Every cable from outside the machine plugs into this removable rear cover of its stand, which also carries the exhaust fan. Positions are from its centre, seen from outside.

- Stand: 1,106 mm wide and 582 mm high, with M5 threads at x 0 and ±440 mm, y ±261.75 mm, up to 0.7 mm out of place.
- Hanging studs at x ±300, y 261.75 mm: shoulder 6 mm in diameter and 3 mm long, head 10 mm.
- Fan: 120 mm square, M4 threads on 105 mm, blades from 5.4 mm behind its mounting face. It blows outward, and fingers must stay out.
- Mains inlet: body 31.4 x 24.4 mm, M3 screws 42 mm apart.
- D-sub 37 socket: body 55.4 x 11.4 mm, M3 screws 63.5 mm apart.
- Round camera socket with a 16 mm thread.
- Two snap-in pulls, openings 90 x 32 mm; one M5 press-in earth stud.
- The heat comes from drives whose tops are 80 mm below the centre.
- 20 a year.

Warm air rises from the drives, so the fan sits 100 mm above the centre, well over their tops. Its grille is cut straight into the sheet: thirteen slots 4 mm wide at 8 mm spacing, their lengths following the fan's circle. That gives about 48 cm² of opening and saves a bought guard. The slots' width is what keeps fingers safe: the blades turn 7.4 mm behind the cover's outer face, and ISO 13857 asks for 10 mm behind a 5 mm slot, but only 2 mm behind a 4 mm one.

The connectors lie in one row 130 mm below the centre, clear of the fan. Mains is at the far left, the D-sub right of the middle, and the camera socket at the far right, which keeps the signal leads away from the mains.

The cover is 2 mm DC01 sheet, 1,090 x 566 mm, laser cut. At 20 a year a punch tool for the cut-outs wouldn't pay. It hangs on two keyholes with 6 mm of lift, and its 6.6 mm screw holes allow for the welded stand.

The model, in FreeCAD:

```python
"""Rear panel."""

import math
import FreeCAD as App
import Part
from FreeCAD import Vector

CLEAR = {3: 3.4, 4: 4.5, 5: 5.5, 6: 6.6, 8: 9, 10: 11, 12: 13}
WELD_STOCK = 1  # cut from each seat after welding
TABLE_Z = 697
TABLE_T = 24.5  # 30 plate, milled and ground on both sides
TUBE = 60
TOP_RAIL_Z, LOW_RAIL_Z = TABLE_Z - TABLE_T - TUBE / 2 + WELD_STOCK, 120
PANEL_T, PANEL_W, PANEL_H, PANEL_R = 2, 1090, 566, 4
PANEL_Z = (TOP_RAIL_Z + LOW_RAIL_Z) / 2
PANEL_SCREW_X = (-440, 0, 440)
PANEL_HOLES = [(x, z - PANEL_Z) for z in (LOW_RAIL_Z, TOP_RAIL_Z) for x in PANEL_SCREW_X]
HANGER_X, HANGER_NECK, HANGER_HEAD, PANEL_LIFT = (-300, 300), 6, 10, 6  # each panel hangs by two keyholes until it is lifted
HANGERS = [(x, TOP_RAIL_Z - PANEL_Z) for x in HANGER_X]
PULLS = [(x, 140) for x in HANGER_X]
PULL_CUT = (90, 32)
FAN_AT = (0, 100)
FAN_PITCH = 105
FAN_SLOT_W = 4  # keeps fingers off the blades; a wider slot would need them 10 behind the outer face
FAN_SLOTS = [(8 * j, 2 * round(math.sqrt(56**2 - (8 * j) ** 2))) for j in range(-6, 7)]
INLET_AT, INLET_CUT, INLET_PITCH = (-400, -130), (32, 25), 42  # IEC 60320 C20
LINK_AT, LINK_CUT, LINK_PITCH = (110, -130), (56, 12), 63.5  # D-sub 37
CAMERA_SOCKET_AT, SOCKET_HOLE = (400, -130), 16.2  # GX16
BOND_AT = (430, 250)
PANEL_STUD_AT = (BOND_AT[1], 0)


def span(width):
    return -width / 2, width / 2


def round_hole(at, diameter):
    return Part.makeCylinder(diameter / 2, PANEL_T, Vector(at[0], at[1], 0))


def window(at, size):
    return Part.makeBox(size[0], size[1], PANEL_T, Vector(at[0] - size[0] / 2, at[1] - size[1] / 2, 0))


def two_arc_hole(a, b, c, d, mid_bc, mid_da):
    """Lines a-b and c-d, joined by arcs b-c and d-a."""
    wire = Part.Wire([
        Part.LineSegment(a, b).toShape(),
        Part.Arc(b, mid_bc, c).toShape(),
        Part.LineSegment(c, d).toShape(),
        Part.Arc(d, mid_da, a).toShape(),
    ])
    return Part.Face(wire).extrude(Vector(0, 0, PANEL_T))


def slot(at, length, width):
    x, y = at
    r = width / 2
    h = length / 2 - r
    return two_arc_hole(
        Vector(x - h, y - r, 0), Vector(x + h, y - r, 0),
        Vector(x + h, y + r, 0), Vector(x - h, y + r, 0),
        Vector(x + h + r, y, 0), Vector(x - h - r, y, 0),
    )


def keyhole(at):
    x, y = at
    neck, head = (HANGER_NECK + 1) / 2, (HANGER_HEAD + 1) / 2
    head_y = y - PANEL_LIFT
    join_y = head_y + math.sqrt(head**2 - neck**2)
    return two_arc_hole(
        Vector(x + neck, join_y, 0), Vector(x + neck, y, 0),
        Vector(x - neck, y, 0), Vector(x - neck, join_y, 0),
        Vector(x, y + neck, 0), Vector(x, head_y - head, 0),
    )


def panel_blank():
    blank = Part.makeBox(PANEL_W, PANEL_H, PANEL_T, Vector(-PANEL_W / 2, -PANEL_H / 2, 0))
    corners = [e for e in blank.Edges if e.BoundBox.ZLength > PANEL_T / 2]
    blank = blank.makeFillet(PANEL_R, corners)
    cuts = [round_hole(at, CLEAR[6]) for at in PANEL_HOLES]  # wide for M5, as the stand is welded
    cuts += [keyhole(at) for at in HANGERS]
    cuts += [window(at, PULL_CUT) for at in PULLS]
    cuts.append(round_hole(PANEL_STUD_AT, 5))
    return blank.cut(cuts)


FAN_SCREWS = [(FAN_AT[0] + x, FAN_AT[1] + y) for x in span(FAN_PITCH) for y in span(FAN_PITCH)]
REAR_M3 = [(at[0] + x, at[1]) for at, pitch in ((INLET_AT, INLET_PITCH), (LINK_AT, LINK_PITCH)) for x in span(pitch)]

cuts = [slot((FAN_AT[0], FAN_AT[1] + y), length, FAN_SLOT_W) for y, length in FAN_SLOTS]
cuts += [window(at, size) for at, size in ((INLET_AT, INLET_CUT), (LINK_AT, LINK_CUT))]
cuts.append(round_hole(CAMERA_SOCKET_AT, SOCKET_HOLE))
cuts += [round_hole(at, CLEAR[4]) for at in FAN_SCREWS]
cuts += [round_hole(at, CLEAR[3]) for at in REAR_M3]
panel = panel_blank().cut(cuts)

result = panel
Part.show(result)
```
